Between a servo and the fork that carries a drone's camera, this part transmits up to 0.6 N m over ±30° and carries the fork's whole weight. Along its axis from the rear bearing's rear face, two bearings of 6 mm bore sit at 0 to 5 and 15 to 20, and the fork's hub, bored 6 mm, at 21 to 29, with a set screw pointing at the axis at 25. Loose steel rings, 6.1 mm in bore and 8 mm across, fill the gaps at 5 to 15 and 20 to 21. The servo's output wheel ends 5 mm behind the datum: 16 mm across, with a 5 mm centring bore 1.1 mm deep and four M2 threads on a 12 mm circle. In a hard landing 31 N acts across the axis at 96 mm; the drone flies in drizzle, and 250 are built a year.

Bending decides the material. At the front bearing's centre the landing load makes 31 × 78.5 = 2.4 N m, and a 6 mm shaft with the tip of a drilled hole there sees about 118 MPa. Stainless 303 yields at roughly twice that, resists rain and turns easily.

The shaft is turned from both ends in one piece with its flange, so no joint lies between flange and bearings. The flange is 16 mm across and 1.5 thick, with a 0.8 mm pilot for the wheel and four 2.2 mm holes. An 8 mm collar ahead of it stops against the bearing's inner ring.

The hub's seat is 0.02 mm smaller than the journal, so the hub slides on. A milled flat, 2.5 mm from the axis, takes the set screw, which keeps the hub from slipping round. The shaft stops 0.6 mm short of the hub's face, so a screw and washer in its M3 end clamp the hub and not the shaft.

The part in CadQuery (millimetres):

```python
"""Roll shaft."""

import cadquery as cq

PIVOT_BEARING = (6, 13, 5, 8.2)
HORN_D = 16
HORN_PCD = 12
COLLAR_D, COLLAR, SHAFT_FLANGE, PILOT_D, PILOT = 8, 3.5, 1.5, 5, 0.8
FLAT = 2.5
HUB_PLAY = 0.02
HUB_SPACER = 1
SHAFT_SHORT = 0.6
ROLL_SPAN = 20
HUB_LENGTH = 9
M2_CLEAR = 2.2


def shaft_profile(span, hub):
    """From the servo's end: pilot and flange, collar, journal over the bearings' span, and the hub's seat."""
    r, end, back = PIVOT_BEARING[0] / 2, span + hub - SHAFT_SHORT, -COLLAR - SHAFT_FLANGE
    head = [
        (PILOT_D / 2 - 0.3, back - PILOT),
        (PILOT_D / 2 - 0.03, back - PILOT + 0.3),
        (PILOT_D / 2 - 0.03, back),
        (HORN_D / 2, back),
        (HORN_D / 2, -COLLAR),
        (COLLAR_D / 2, -COLLAR),
    ]
    seat = [
        (r, span),
        (r - HUB_PLAY / 2, span + 0.5),
        (r - HUB_PLAY / 2, end - 0.3),
        (r - 0.3, end),
    ]
    return [*head, (COLLAR_D / 2, 0), (r, 0), *seat]


ROLL_SHAFT = (ROLL_SPAN, HUB_LENGTH)
END_THREAD, END_HOLE = 8, 10.5


def make_pivot_shaft(span, hub):
    profile = shaft_profile(span, hub)
    end = profile[-1][1]
    bore = [
        (1.5, end),
        (1.5, end - END_THREAD),
        (1.25, end - END_THREAD),
        (1.25, end - END_HOLE),
        (0, end - END_HOLE - 0.45),
    ]
    shaft = (
        cq.Workplane("XZ")
        .polyline([(0, profile[0][1]), *profile, *bore])
        .close()
        .revolve(360, (0, 0, 0), (0, 1, 0))
    )
    flat = (
        cq.Workplane("XY", origin=(0, -(5 + FLAT) / 2, span + HUB_SPACER))
        .rect(10, 5 - FLAT)
        .extrude(end - span - HUB_SPACER)
    )
    horn_holes = (
        cq.Workplane("XY", origin=(0, 0, -COLLAR))
        .polarArray(HORN_PCD / 2, 45, 360, 4)
        .circle(M2_CLEAR / 2)
        .extrude(-SHAFT_FLANGE)
    )
    return shaft.cut(flat).cut(horn_holes)


result = make_pivot_shaft(*ROLL_SHAFT)
```
